Two of these uprights stand at the rear corners of a balance's glass shield and hold up its top rails. Sizes are from the post's axis and its lower seat.

- The upper rail seats 211 mm above the lower seat. The sliding door beside it has only 0.7 mm of head play there.
- An M3 screw comes in on the axis at each end, reaching 6.7 mm in at the bottom and 7.6 mm at the top.
- The lower frame's pocket is moulded to suit, up to 11.5 mm square.
- Over its top 5 mm the post stands between the upper rail's wall, 5.15 mm outboard of the axis, and the end of the rear bar, 5.4 mm inboard.
- Door glass runs 7.1 mm outboard of the axis; the rear pane stands 6.6 mm behind it.
- The open door's inner knob strikes the front of the post 56 mm up, with 10 N. The knob ends 1.5 mm outboard of the axis, so the post must reach well past that.
- Visible; wiped with ethanol. 6,000 a year.

Length matters most here, because an error in it comes straight off the door's 0.7 mm of head play. A metal bar sawn to 211 mm holds that, and 6063 aluminium is sold as square bar that paints well.

The section is 10 x 10 mm. It reaches 5 mm outboard, so the knob overlaps it by 3.5 mm, and 2.1 mm remains to the door glass. At the top it clears the rail's wall by only 0.15 mm, which leaves room for a 0.08 mm coat of paint. Behind it, 1.6 mm is left to the rear pane. Strength does not decide the size: 10 N at 56 mm is 560 N mm, or about 3.4 MPa at the foot.

Each end is drilled and tapped M3, 11 mm deep, which is more than either screw needs. There are 3.5 mm of metal between thread and face. The long edges are rounded to 0.5 mm. White powder paint covers the sides, and the ends and threads are masked.

The part in FreeCAD (millimetres):

```python
"""Post."""

import FreeCAD as App
import Part
from FreeCAD import Vector

SILL_Z = 89
POST = 10
POST_TOP = 300


def tapped(shape, d, pitch, z0, z1):
    """Blind threads from z0 to z1, drilled three pitches deeper."""
    start = Vector(0, 0, z0)
    direction = Vector(0, 0, 1 if z1 > z0 else -1)
    depth = abs(z1 - z0)
    shape = shape.cut(Part.makeCylinder(d / 2, depth, start, direction))
    return shape.cut(Part.makeCylinder((d - pitch) / 2, depth + 3 * pitch, start, direction))


post = Part.makeBox(POST, POST, POST_TOP - SILL_Z, Vector(-POST / 2, -POST / 2, 0))
post = post.makeFillet(0.5, [e for e in post.Edges if e.BoundBox.ZLength > POST])
post = tapped(post, 3, 0.5, 0, 11)
post = tapped(post, 3, 0.5, POST_TOP - SILL_Z, POST_TOP - SILL_Z - 11)

result = post
Part.show(result)
```
